A steel band, 7 mm wide, covers the slit of an air cylinder and lies still while the slider runs over it at up to 1.5 m/s. At each end of the slider something must wipe chips off the band and press it back into its seat. The band's upper face is 15.85 mm above the bore axis.

The slider's end cover has a T-shaped pocket for it, 5.2 mm deep and open toward the slider: 18.2 mm wide from 19.9 to 24 mm above the axis, and 7.2 mm wide below that, open at the bottom. The slider's end face closes the pocket from behind, except for a tunnel 15 mm wide. Drag should be small. Expect traces of oil and grease, and 0 to 60 °C. It must be replaceable without glue. We need 6,000 a year.

Rubber follows the band and tolerates chips, and NBR stands the oil. The part is compression moulded, parted on its flat back.

The head is 18 mm wide, more than the 15 mm tunnel, so the slider's end face traps it in the pocket and no glue is needed. The stem is 7 mm wide, the band's full width.

The bottom edge is drawn at 15.45 mm, 0.4 mm below the band's upper face. That is the preload which wipes the band and lays it down.

A full 5.2 mm of rubber pressed down by 0.4 mm would drag. The underside is therefore cut away at a slant, from the outer end up toward the slider, so that only a lip, 0.8 mm thick at its edge, touches the band. It sits at the outer end, where it meets the chips first.

The part in OpenSCAD (millimetres):

```openscad
// Scraper.

$fn = 96;

BAND_T = 0.15;
OUTER_Z = 15.7;
COVER_T = 7;
COVER_WALL = 1.8;
SCRAPER_W = 7;
SCRAPER_HEAD_W = 18;
SCRAPER_Z = [20, 24];
SCRAPER_LIP = 0.8;
SCRAPER_PRELOAD = 0.4;

eps = 0.01;

thick = COVER_T - COVER_WALL;
bottom = OUTER_Z + BAND_T - SCRAPER_PRELOAD;

function both_sides(half) =
    concat(half, [for (i = [len(half) - 1 : -1 : 0]) [-half[i][0], half[i][1]]]);

module scraper_outline() {
    polygon(both_sides([
        [SCRAPER_W / 2, bottom], [SCRAPER_W / 2, SCRAPER_Z[0]],
        [SCRAPER_HEAD_W / 2, SCRAPER_Z[0]], [SCRAPER_HEAD_W / 2, SCRAPER_Z[1]],
    ]));
}

// relieved behind the lip, where the band rises
module relief() {
    run = thick - SCRAPER_LIP;
    top = SCRAPER_Z[0] - 1;
    slope = (top - bottom) / run;
    rotate([90, 0, 0])
        linear_extrude(height = 2 * SCRAPER_W, center = true)
            polygon([
                [-eps, bottom - eps],
                [run + eps / slope, bottom - eps],
                [-eps, top + eps * slope],
            ]);
}

difference() {
    rotate([90, 0, 90])
        linear_extrude(height = thick)
            scraper_outline();
    relief();
}
```
